When a flail mower's head is lowered, it slides on a runner at each side. This is the runner's wearing surface. Positions are (x rearward, z up) in mm from the rotor's axis, head down.

- The ground lies at z = -195.
- Three tabs, 36 wide and 6 thick, stand square on its upper face, centred at (148, -134), (-128, -133) and (-242, -31). The face there rises 25° rearward, 29° forward and 64° forward.
- The tabs lie 6 to 12 outboard of the head side plate's inner face. That plate's lower edge should be covered.
- Loads: 1.2 kN upward at the lowest point, which is half the head's weight three times over, and 3,000 N rearward from a stump at (-111, -150).
- It slides on soil, gravel and kerbs.
- 300 a year.

The three tabs set three straight runs, so the sole is one strip with two knees between them. It is laser-cut and rolled at the knees; no die is needed.

Thickness comes from the span between the two lower tabs, 277 mm. Taken as a simple beam 55 mm wide, a 6 mm strip sees 1,200 × 277 / 4 / 330 = 252 MPa. At 5 mm it would be 363 MPa, above the yield of S355, so 6 mm it is, with some metal to wear.

The ground face has a radius of 130 mm at both knees. The lower knee touches the ground as a broad curve that slides instead of digging in, and the steep front run keeps the strip's end well off the ground. The stump's push lands close to the middle tab and goes straight into it.

The 55 mm width starts flush with the side plate's inner face, so the plate's lower edge is shielded.

The model, in FreeCAD:

```python
"""Skid sole."""

import math
import FreeCAD as App
import Part
from FreeCAD import Vector

SKID = [(208, -113), (0, -211), (-222, -88), (-268, 8)]
SKID_W = 55
SKID_T = 6
SKID_R = 130


def polar(r, angle, at=(0, 0)):
    return (at[0] + r * math.cos(math.radians(angle)), at[1] + r * math.sin(math.radians(angle)))


def bearing_of(a, b):
    return math.degrees(math.atan2(b[1] - a[1], b[0] - a[0]))


def upright(p):
    """The point p of a section, on the XZ plane."""
    return Vector(p[0], 0, p[1])


def line(a, b):
    return Part.LineSegment(upright(a), upright(b)).toShape()


def rounded(points, radii):
    """The edges of a line through the points, with each corner rounded."""
    edges, last = [], points[0]
    for a, b, c, r in zip(points, points[1:], points[2:], radii):
        come, turn = bearing_of(a, b), (bearing_of(b, c) - bearing_of(a, b) + 180) % 360 - 180
        reach, hand = r * math.tan(math.radians(abs(turn) / 2)), math.copysign(90, turn)
        start, end = polar(-reach, come, b), polar(reach, come + turn, b)
        middle = polar(r, come - hand + turn / 2, polar(r, come + hand, start))
        edges += [line(last, start), Part.Arc(upright(start), upright(middle), upright(end)).toShape()]
        last = end
    return edges + [line(last, points[-1])]


def folded(points, t, r):
    """The section of a folded sheet with inside radius r. The points run along one face, and the metal lies to their left."""
    ways = [bearing_of(a, b) for a, b in zip(points, points[1:])]
    turns = [(b - a + 180) % 360 - 180 for a, b in zip(ways, ways[1:])]
    other = [polar(t / math.cos(math.radians(turn / 2)), way + 90 + turn / 2, p) for p, way, turn in zip(points, [ways[0], *ways], [0, *turns, 0])]
    ends = [line(points[k], other[k]) for k in (0, -1)]
    edges = rounded(points, [r + t * (turn > 0) for turn in turns]) + rounded(other, [r + t * (turn < 0) for turn in turns]) + ends
    return Part.Face(Part.Wire(Part.sortEdges(edges)[0]))


section = folded(SKID[::-1], SKID_T, SKID_R - SKID_T)
sole = section.translated(Vector(0, -SKID_W / 2, 0)).extrude(Vector(0, SKID_W, 0))

result = sole
Part.show(result)
```
